Please design the plate that closes the foot of a robot hand's forearm and joins it to the arm's adapter. Origin: the forearm's axis, on the adapter's top face.

Above, two frame trays stand back to back, their outer faces 18.6 mm apart in y, their feet 4 mm up. They have M3 threads at x = ±31.25, y = ±6.3. Below, the adapter has an 18 mm spigot 2.5 high, a 3 mm dowel hole at x = -28.5, y = 0, and M3 threads at x = ±43, y = ±17. Those last screws are driven from the hand's side, past covers up to 79.8 mm wide. Four M6 cap heads, 10 across, stand up to 4 mm high at x and y = ±17.7.

A jolt of 100 N on the palm, about 300 mm up, tilts the plate with 30 N m about x. Indoor use, 120 a year.

The M6 heads decide the outline. Their inner edges lie 12.7 mm from the centre line, so the plate's body is 24 wide and passes between them. Four ears, 9 wide, run out from the trays' screws to the adapter's, where a driver clears the covers.

The tilt matters most at the trays, which stand close together. About the far tray's edge, 15.6 mm from the loaded pair, each M3 takes 30 / (2 x 0.0156) = 0.96 kN, which an M3 carries. They are countersunk from below, so the plate lies flat on the adapter.

I mill it from 6061, 4.5 thick. A groove 0.5 deep and 18.66 wide squares both trays before the screws are tightened. An 18 mm bore finds the spigot, and a pressed dowel sets the angle. Two windows between bore and screws take out spare metal. The ears blend in with 5.2 mm radii.

The part in build123d (millimetres):

```python
"""Base plate. The adapter's top face is at z = 9."""

from build123d import *

WRIST_Z = 244
PIN_HOLE = 2.985
LEAD = 0.3
NECK_H = (-7, 3)
DRIVE_SIZE = (34, 20, 23)
DRIVE_GAP = 0.5
DRIVE_MIDDLES = [side * (DRIVE_SIZE[0] + DRIVE_GAP) / 2 for side in (-1, 1)]
TRAY_X, TRAY_Y, TRAY_Z = DRIVE_MIDDLES[1] + DRIVE_SIZE[0] / 2, (5.2, 9.3), (13, WRIST_Z + NECK_H[0])
LEG_W = 6
LEG_X = TRAY_X - LEG_W / 2
BASE_Z, BASE_W, SPIGOT_D, BASE_WINDOW = (9, 13.5), 24, 18, (11.5, 25.5)
FOOT_SCREWS = [(x, y) for x in (-LEG_X, LEG_X) for y in (-6.3, 6.3)]
ADAPTER_SCREWS, EAR_W = [(x, y) for x in (-43, 43) for y in (-17, 17)], 9  # in ears outside the covers
ADAPTER_DOWEL = (-28.5, 0)
CLEAR = {1.6: 1.8, 2: 2.2, 2.2: 2.4, 2.5: 2.7, 3: 3.4, 6: 6.6}
SINK = 2.24  # ISO 10642: head over thread
UP = (Align.CENTER, Align.CENTER, Align.MIN)
CUT = Mode.SUBTRACT
Z = Vector(0, 0, 1)
SIDES = (-1, 1)


def patch(u, v, radius=0, mode=Mode.ADD):
    """A rectangle over the spans u and v, in the open sketch."""
    with Locations((sum(u) / 2, sum(v) / 2)):
        size = abs(u[1] - u[0]), abs(v[1] - v[0])
        return RectangleRounded(*size, radius, mode=mode) if radius else Rectangle(*size, mode=mode)


def round_in(radius):
    """Rounds all inside corners of the open sketch, as a cutter leaves them."""
    offset(amount=radius)
    offset(amount=-radius)


def block(x, y, z, mode=Mode.ADD):
    with Locations((sum(x) / 2, sum(y) / 2, sum(z) / 2)):
        Box(*(abs(b - a) for a, b in (x, y, z)), mode=mode)


def hole(at, along, d, depth, lead=0):
    """A hole from a point on a face, with a 45 degree lead-in or countersink."""
    with Locations(Plane(at, z_dir=along)):
        Cylinder(d / 2, depth, align=UP, mode=CUT)
        if lead:
            Cone(d / 2 + lead, d / 2, lead, align=UP, mode=CUT)


def sunk_hole(at, along, thread, depth):
    hole(at, along, CLEAR[thread], depth, (SINK * thread - CLEAR[thread]) / 2)


def ears(roots):
    """Four ears that run from these points to the adapter's screws, blended into the open sketch."""
    for root, end in zip(roots, ADAPTER_SCREWS):
        SlotCenterPoint((Vector(root) + Vector(end)) / 2, end, EAR_W)
    round_in(5.2)


low, high = BASE_Z
with BuildPart() as base:
    with BuildSketch(Plane.XY.offset(low)):
        Rectangle(2 * TRAY_X + 6, BASE_W)
        ears(FOOT_SCREWS)
        for side in SIDES:
            patch([side * x for x in BASE_WINDOW], (-SPIGOT_D / 2, SPIGOT_D / 2), 3, CUT)
    extrude(amount=high - low)
    block((-50, 50), (-TRAY_Y[1] - 0.03, TRAY_Y[1] + 0.03), (TRAY_Z[0], high), CUT)  # groove that squares the trays
    hole((0, 0, low), Z, SPIGOT_D, high - low, 0.5)
    for spot in FOOT_SCREWS:
        sunk_hole((*spot, low), Z, 3, high - low)
    for spot in ADAPTER_SCREWS:
        hole((*spot, low), Z, CLEAR[3], high - low)
    hole((*ADAPTER_DOWEL, low), Z, PIN_HOLE, high - low, LEAD)

result = base.part
```
